This wheel turns the outermost of three concentric drive tubes in a robot's forearm. Distances run rearward from the shoulder on that tube.

- Tube: journal of 60 mm, ground 0.01 over, bored 51, ending at 37. An 8 mm key of low form, 20 long, is centred at 25.
- In front: a 60 × 85 × 13 ball bearing between 0 and 13, in a fixed bore of 85 mm that runs on to 32. Only its inner ring, up to Ø67.5, may be touched; the seal round that ring stands back 0.5 mm.
- Pinion: 22 teeth, module 2, 20° pressure angle, between 40 and 60; centre distance 103 mm.
- Behind: the next tube's ball bearing, 45 × 68 × 12, must be carried in this wheel with its front face at 38. A 62 mm hub follows it in from the rear, and that hub's gear begins at 66.
- Peak torque 118 N m at about 1,050 rpm, in grease.
- 3,000 a year.

Besides being a gear, this part spaces one bearing and houses another. All three jobs share one axis, so one turned blank does them with no extra sleeve.

The centre distance gives 81 teeth and a tip diameter of 166. The toothed disc is 18 wide, from 41 to 59, inside the pinion's width and 7 mm short of the next gear.

A hub 80 mm across runs forward to the bearing, 2.5 mm clear of the fixed bore all round. A 5 mm chamfer brings its face down to 70. That reaches 1.25 mm past the inner ring, but the seal there stands back 0.5 mm, so the face presses the inner ring alone. The hub grips the journal over 24 mm with 0.05 mm of interference. That holds about 280 N m by friction, more than twice the peak, and the key is a reserve.

At the rear a 68 mm pocket, 21 deep, seats the next bearing at 38 and gives the following hub 3 mm all round. The key seat stops below the pocket's wall.

16MnCr5 is hobbed, carburised and ground.

The part in CadQuery (millimetres):

```python
"""J4 gear, on the outermost tube. Z runs forward and the tube's shoulder is at z = -26, so what the brief puts at 41 is at z = -67."""

import math
import cadquery as cq


def chamfered(profile):
    """The corners (radius, z) of a turned profile given as (diameter, z) or (diameter, z, chamfer)."""
    points, corners = [cq.Vector(p[0] / 2, p[1]) for p in profile], []
    for k, (given, here) in enumerate(zip(profile, points)):
        sides = (points[k - 1], points[(k + 1) % len(points)])
        corners += [here + (side - here).normalized() * given[2] for side in sides] if len(given) > 2 else [here]
    return [(p.x, p.y) for p in corners]


BEARINGS = {"6909": (45, 68, 12), "6912": (60, 85, 13)}
BULKHEAD_SEAT = -26

PRESSURE_ANGLE, BACKLASH = 20, 0.14
KEYS = {60: (8, 5, 3)}  # DIN 6885 by shaft: width, height, depth in the shaft; hollow shafts take small keys of the low form
HUB_UNDER = {60: 0.06}  # the bore of a pressed hub under its nominal size; in the wrist's drives the fit alone holds twice the peak torque
WRIST_MODULE, WRIST_TEETH = 2, 81
low, high = -85, -67
bore, hub, bevel = 60, 80, 5
front = BULKHEAD_SEAT - BEARINGS["6912"][2]
pocket = (BEARINGS["6909"][1], -64)  # for the next shaft's bearing


def tip(module, teeth):
    return module * (teeth + 2)


def flank(module, teeth, count=3, backlash=BACKLASH):
    """Points (radius, angle from the middle of the gap) up one involute flank."""
    pitch, alpha = module * teeth / 2, math.radians(PRESSURE_ANGLE)
    base = pitch * math.cos(alpha)
    involute = lambda radius: math.tan(math.acos(base / radius)) - math.acos(base / radius)
    low, high = max(base, pitch - 1.25 * module), pitch + 1.1 * module
    return [(r, (math.pi * module / 2 + backlash) / (2 * pitch) - involute(pitch) + involute(r)) for r in (low + (high - low) * k / (count - 1) for k in range(count))]


def tooth_gap(module, teeth, low, high):
    side = [(r * math.cos(a), r * math.sin(a)) for r, a in flank(module, teeth)]
    other = [(x, -y) for x, y in side]
    return (
        cq.Workplane("XY", origin=(0, 0, low))
        .moveTo(*side[0])
        .threePointArc(side[1], side[2])
        .lineTo(side[2][0] + module, 0)
        .lineTo(*other[2])
        .threePointArc(other[1], other[0])
        .close()
        .extrude(high - low)
    )


def keyway_top(bore):
    return bore / 2 + KEYS[bore][1] - KEYS[bore][2] + 0.3


d = tip(WRIST_MODULE, WRIST_TEETH)
pressed = bore - HUB_UNDER[bore]
blank = [
    (d, low, 0.5),
    (d, high, 0.5),
    (hub, high),
    (hub, front, bevel),
    (pressed, front, 0.5),
    (pressed, pocket[1]),
    pocket,
    (pocket[0], low, 0.5),
]

wheel = cq.Workplane("XZ").polyline(chamfered(blank)).close().revolve(360, (0, 0), (0, 1))

gap = tooth_gap(WRIST_MODULE, WRIST_TEETH, low, high).val()
gaps = (
    cq.Workplane("XY")
    .polarArray(0, 180 / WRIST_TEETH, 360, WRIST_TEETH)
    .eachpoint(lambda loc: gap.moved(loc))
)
keyway = cq.Workplane("XY").box(keyway_top(bore), KEYS[bore][0], 600, centered=(False, True, True))

result = wheel.cut(gaps).cut(keyway)
```
